Design the inboard end of a gearbox axle. Heights are from the gearbox's middle plane, negative toward this end.
- It runs at 250 rpm in a plastic bore from -9.4 to -2.4 mm, 5.55 mm wide at the outer end.
- It holds a hardened steel pin, 2 x 30 mm, that must start at -13 mm. The pin carries the axle's other end, and a free gear whose back is at -1 mm.
- It keeps that gear off the bearing, and stops the axle from moving inboard.
- Beside it turns a crown gear that reaches to 4.05 mm from this axis, from -4.6 to -1.65 mm high.
- The tip, at -18.4 mm, takes standard hobby discs: 5.4 mm round, 3.6 across flats, flats 7.9 long.
- Worst load: 40 N sideways at the bearing, when the robot hits a wall. No drive torque.
- Grease inside, dry rooms outside. 12,000 a year.

Nothing drives through this end; it guides, spaces and holds the pin. Acetal runs well in a plastic bore, so the moulded shaft, 5.4 mm round, is its own bearing.

A collar from -2.3 to -1.1 mm does two jobs. One face runs on the case and the other on the free gear, with 0.1 mm of play at each. It is 7.2 mm across, which leaves 0.45 mm to the crown gear.

The pin's hole is 1.96 mm, so it grips by 0.04 mm over more than 11 mm of length. It ends in a step at -13 mm, and the pin is pressed home against that, which fixes its place without a gauge. From the step a 1.4 mm hole runs on to the tip and lets air out. The hole's mouth is chamfered so that the pin starts straight.

The flats follow the disc standard. The mould's gate is on the tip, away from both thrust faces.

The part in build123d (millimetres):

```python
"""Inner shaft. The axle's bare end. It runs in the base shell and holds the core, on which the second gear turns."""

from build123d import *

UP = (Align.CENTER, Align.CENTER, Align.MIN)
LEAD_IN = 0.3
PIN_D = 2
DOWEL_ROOM = 0.6  # past the end of the shaft core, whose standard allows 0.5 on the length
END_PLAY = 0.1
SECOND_Z = -1
SHAFT_D, SHAFT_AF, SHAFT_L, FLAT_L, TIP_HOLE_D = 5.4, 3.6, 36.8, 7.9, 1.4
INNER_COLLAR_D, INNER_COLLAR_T = 7.2, 1.2
SHAFT_CORE_L, SHAFT_CORE_Z, SHAFT_CORE_GRIP = 30, -13, 0.04  # the hardened pin that joins the two plastic ends
INNER_COLLAR_Z = SECOND_Z - END_PLAY - INNER_COLLAR_T


def lead_in(d, z, way, width=LEAD_IN):
    """The chamfer at the mouth of a bore of diameter d that runs from z along way, 1 or -1."""
    with Locations(Location((0, 0, z), (180 * (way < 0), 0, 0))):
        Cone(d / 2 + width, d / 2 - width, 2 * LEAD_IN, align=UP, mode=Mode.SUBTRACT)


def shaft_end(way, root):
    """One flatted end of the axle, from z = root to its tip along way."""
    tip = way * SHAFT_L / 2
    with BuildPart() as end:
        with BuildSketch(Plane.XY.offset(root)):
            Circle(SHAFT_D / 2)
        extrude(amount=tip - root)
        with Locations((0, 0, tip - way * FLAT_L / 2)), GridLocations(0, SHAFT_AF + SHAFT_D, 1, 2):
            Box(SHAFT_D, SHAFT_D, FLAT_L, mode=Mode.SUBTRACT)
        chamfer(end.edges().group_by(Axis.Z)[-1 if way > 0 else 0], LEAD_IN)
    return end.part


def core_seat(mouth, way):
    """The press fit for the shaft's core, which stops on the step in this shaft and ends short of the one in the axle's other end."""
    with Locations((0, 0, SHAFT_CORE_Z)):
        Cylinder((PIN_D - SHAFT_CORE_GRIP) / 2, SHAFT_CORE_L + DOWEL_ROOM, align=UP, mode=Mode.SUBTRACT)
    Cylinder(TIP_HOLE_D / 2, SHAFT_L, mode=Mode.SUBTRACT)
    lead_in(PIN_D - SHAFT_CORE_GRIP, mouth, way)


with BuildPart() as shaft:
    add(shaft_end(-1, INNER_COLLAR_Z))
    with Locations((0, 0, INNER_COLLAR_Z)):
        Cylinder(INNER_COLLAR_D / 2, INNER_COLLAR_T, align=UP)
    core_seat(INNER_COLLAR_Z + INNER_COLLAR_T, -1)

result = shaft.part
```
